This part closes the back of a tilting camera head in a toy drone's nose. Datum: the tilt axis, along x; y runs to the rear; mm.

- Front half: meets it at y = 0 with an eight-sided outline, 18.8 wide and 19.2 high, corners at (9.4, 6.2) and (6.4, 9.6). It carries both trunnions, with flanges 6.0 across from x = 8.4 outward.
- The front's two bosses, 3.0 across, stand 0.5 past y = 0 at z = ±6 and take 1.4 screws with 2.7 heads.
- The head turns 92° up and down between walls at x = ±9.8. Nothing may pass a radius of 10.1 behind the axis.
- The camera's flat tail, 6 wide and 0.15 thick, must come out at the back and bend freely at every angle.
- 200,000 a year; the back is seen when the camera looks down.

The head turns past fixed edges, so its back should keep the same distance at every angle. I turn the eight-sided outline about the tilt axis, which gives a drum of radius 9.6, 0.5 inside the limit, and the outline still matches the front half.

It is an ABS moulding with 1.0 walls. The flanks lean in slightly to leave the mould. At y = 0 a plain round screw boss would stop 0.13 short of the outer wall, and the sliver of mould steel between them would run out to a feather edge 1.4 further in and break. So a fill 3 wide joins each boss to the wall, and the steel beside it starts 0.6 thick.

Two sockets, 3.1 across, take the front's bosses and align the halves. The screws enter from behind and their heads sink to a seat at y = 1.5, so nothing stands out of the drum. Half-round notches of 6.08 fit round the trunnions' flanges.

The tail leaves by a funnel in the middle of the back. From a plain slot, even one that flares outward at 25° a side, the tail would turn about 80° over a sharp outer edge at full tilt, which can crease or cut it. A flex that keeps moving needs a bend radius of about 20 times its thickness, here 3, which is more than the 1.0 wall can hold. So the funnel has 1.0 walls of its own: its upper and lower lips curve inward on a radius of 3, from the drum's surface to a throat 6.6 wide and 0.6 high at y = 5.75. They curve on for 0.75 inside the throat, which opens it to 0.8 and keeps its inner edges off the tail. Where the lips meet the drum, a turn of 7° is left, only 0.005 off the full radius. Beyond them the tail lies on the drum and spans a screw's sink, with 1.5 of its width carried on each side.

The model, in build123d:

```python
"""Camera rear."""

import math
from build123d import *

CASE_WALL = 1
DRAFT, RIB_DRAFT = 0.7, 0.6
CLEAR_D = 1.6
SINK_D = 2.85
BOSS_D = 3
HEAD_X, HEAD_R, HEAD_FLAT_X, HEAD_FLAT_Z = 9.4, 9.6, 6.4, 6.2
SADDLE_W = 6
FLANGE_WAY_D = SADDLE_W + 0.08
FLEX_W = 6
LIP_R, LIP_Y, THROAT_H = 3, 5.75, 0.6  # the tail bends over two lips, on 20 times its thickness
FILL_W = 3  # between each screw boss and the outer wall
HEAD_SCREW_Z, HEAD_SEAT_Y, REGISTER_Y = 6, 1.5, 0.5  # the front's bosses enter the rear's


def lean(height, degrees=DRAFT):
    return abs(height) * math.tan(math.radians(degrees))


def rib(x0, x1, y0, y1, root, tip, draft=DRAFT):
    """A drafted block that has these sizes at its tip and grows toward its root."""
    ends = [Wire.make_polygon([(x0 - g, y0 - g, z), (x1 + g, y0 - g, z), (x1 + g, y1 + g, z), (x0 - g, y1 + g, z)])
            for g, z in ((lean(tip - root, draft), root), (0, tip))]
    return planar_loft(*ends)


def planar_loft(a, b):
    """The solid between two polygons whose sides are parallel."""
    p, q = ([e.start_point() for e in w.order_edges()] for w in (a, b))
    sides = [Face(Wire.make_polygon([p[k - 1], p[k], q[k], q[k - 1]])) for k in range(len(p))]
    return Solid(Shell([Face(a), Face(b), *sides])).fix()


def post(x, y, root, tip, d, draft=DRAFT):
    """A drafted round boss or core pin, d across at its tip."""
    at = Plane((x, y, root), z_dir=(0, 0, 1 if tip > root else -1))
    return Solid.make_cone(d / 2 + lean(tip - root, draft), d / 2, abs(tip - root), at) if draft else Solid.make_cylinder(d / 2, abs(tip - root), at)


def along_x(y, z, d, x0, x1):
    return Solid.make_cylinder(d / 2, x1 - x0, Plane((x0, y, z), z_dir=(1, 0, 0)))


def both(*solids):
    return [*solids, *(s.mirror(Plane.YZ) for s in solids)]


def inset(points, by):
    """The corners of a convex anticlockwise outline, moved in."""
    ring = [Vector(*p) for p in points]
    normals = [Vector(a.Y - b.Y, b.X - a.X).normalized() for a, b in zip(ring, ring[1:] + ring[:1])]
    return [p + (m + n) * (by / (1 + m.dot(n))) for p, m, n in zip(ring, normals[-1:] + normals, normals)]


def to_y(solid):
    """Turns a feature that is drawn along z so that it lies along y: its (x, y) become (x, -z)."""
    return solid.rotate(Axis.X, -90)


def head_outline(wall=0):
    quarter = [(HEAD_X, HEAD_FLAT_Z), (HEAD_FLAT_X, HEAD_R)]
    half = quarter + [(-x, z) for x, z in quarter[::-1]]
    return [(p.X, p.Y) for p in inset(half + [(-x, -z) for x, z in half], wall)]


def head_drum(wall=0):
    """The head's back: its outline, turned about the pivot."""
    upper = [(x, 0, z) for x, z in head_outline(wall) if z > 0]
    drum = Solid.revolve(Face(Wire.make_polygon([(upper[0][0], 0, 0), *upper, (upper[-1][0], 0, 0)])), -180, Axis.X)
    flank = HEAD_X - wall - 0.15
    return drum & to_y(rib(-flank, flank, -12, 12, 0, 12))


def head_registers():
    return [to_y(post(0, s * HEAD_SCREW_Z, -1, REGISTER_Y + 0.05, BOSS_D + 0.1, 3)) for s in (1, -1)]


def flex_funnel(wall=0):
    """The tail's way out between two round lips, or this way with a wall round it."""
    r, start, front = (LIP_R - wall, -90, LIP_Y - 0.75) if wall else (LIP_R, -105, LIP_Y - 0.85)  # the lips curve on inside the throat
    on = lambda s, degrees: Vector(-9, LIP_Y + r * math.cos(math.radians(degrees)), s * (LIP_R + THROAT_H / 2 + r * math.sin(math.radians(degrees))))
    (a, b, c), (d, e, f) = ([on(s, degrees) for degrees in (start, -30, 30)] for s in (1, -1))
    outside = Wire.make_polygon([c, (-9, HEAD_R + 1, c.Z), (-9, HEAD_R + 1, f.Z), f], close=False)
    inside = Wire.make_polygon([d, (-9, front, d.Z), (-9, front, a.Z), a], close=False)
    view = Wire([Edge.make_three_point_arc(a, b, c), *outside.edges(), Edge.make_three_point_arc(f, e, d), *inside.edges()])
    half = FLEX_W / 2 + 0.3 + wall
    return Solid.extrude(Face(view), (18, 0, 0)) & to_y(rib(-half, half, -9, 9, HEAD_R + 2, LIP_Y - 1, RIB_DRAFT))


with BuildPart() as rear:
    add(head_drum())
    add(head_drum(CASE_WALL), mode=Mode.SUBTRACT)
    add(flex_funnel(CASE_WALL) & head_drum(CASE_WALL / 2))
    for s in (1, -1):
        fill = rib(-FILL_W / 2, FILL_W / 2, *sorted((s * HEAD_SCREW_Z, s * HEAD_R)), 10, 0, RIB_DRAFT)  # spares the mould a sliver of steel
        add(to_y(post(0, s * HEAD_SCREW_Z, 10, 0, SINK_D + 2.1, RIB_DRAFT) + fill) & head_drum(CASE_WALL / 2))
        add([to_y(post(0, s * HEAD_SCREW_Z, 10, HEAD_SEAT_Y, SINK_D, RIB_DRAFT)), to_y(post(0, s * HEAD_SCREW_Z, 0, HEAD_SEAT_Y, CLEAR_D, 0))],
            mode=Mode.SUBTRACT)
    add(head_registers(), mode=Mode.SUBTRACT)
    add([flex_funnel(), *both(along_x(0, 0, FLANGE_WAY_D, HEAD_X - 1.5, 12))], mode=Mode.SUBTRACT)

result = rear.part
```
